Two of these parts make up the carriage that slides up and down in the head of a balancing arm. They stand either side of a 60 mm wide block that an air cylinder pulls down.

From the upper axle, in mm:

- Upper axle, 20 mm diameter, at 0/0; it carries the arm's shoulder.
- Lower axle, 20 mm, 80 below; it passes through the block.
- M12 bolt for a levelling rod, 70 behind and 60 above.
- M10 bolt for a damper that is also the brake, 93 behind and 10 below.
- Fixed guide walls stand 30 mm outside the block's faces, and guide collars must fit in between.

Loads on the pair: 3.9 kN pull at the lower axle, 6 kN either way at the damper, and about 9 kN for an instant at the levelling rod when the arm hits its end stop. The axles must not work loose. 400 a year.

Four bolts and axles must keep their distances under load, which a single flat plate does best. I laser-cut it from 8 mm S355 and ream the two axle holes to 20 mm. The bolt holes are 12.5 and 10.5 mm.

The outline wraps the four centres at a radius of 22 mm. That leaves 12 mm of steel round each axle and a full web between them, so the damper's offset pull doesn't bend a slender arm.

Bearing pressure is the figure to watch. The damper puts 3,000 N on each plate, or 3,000 / (10 x 8) = 38 MPa under its bolt. The levelling rod's peak gives 4,500 / (12 x 8) = 47 MPa. Both are low for S355. Eight millimetres also leaves 22 mm beside each plate for the guide collars.

The model, in FreeCAD:

```python
"""Carriage plate."""

import FreeCAD as App
import Part
from FreeCAD import Vector

LEAD = 0.5
SHOULDER = (-205, 1385)
UPPER_ROD_AT = (-70, 60)
GUIDE_AT = (0, -80)  # second carriage axle
DAMPER_AT = (-298, 1105)
DAMPER_EYE_AT = (DAMPER_AT[0] - SHOULDER[0], -10)
PIN = 20
LINK_T = 8
EYE_R = 22
EYE_HOLE = 12.5


def web(points, radius):
    """Plate outline that keeps one radius round its holes."""
    corners = [Vector(x, y, 0) for x, y in points]
    outline = Part.Face(Part.makePolygon(corners + corners[:1]))
    return outline.makeOffset2D(radius)


def bore(shape, points, diameter, top, depth=None, lead=0):
    """Holes down from the face at height top; a blind one ends flat."""
    length = depth or 500
    for x, y in points:
        shape = shape.cut(Part.makeCylinder(diameter / 2, length, Vector(x, y, top - length)))
        if lead:
            shape = shape.cut(
                Part.makeCone(diameter / 2, diameter / 2 + lead, lead, Vector(x, y, top - lead))
            )
    return shape


part = web([GUIDE_AT, (0, 0), UPPER_ROD_AT, DAMPER_EYE_AT], EYE_R).extrude(Vector(0, 0, LINK_T))
part = bore(part, [(0, 0), GUIDE_AT], PIN, LINK_T, lead=LEAD)
part = bore(part, [UPPER_ROD_AT], EYE_HOLE, LINK_T)
part = bore(part, [DAMPER_EYE_AT], EYE_HOLE - 2, LINK_T)

result = part
Part.show(result)
```
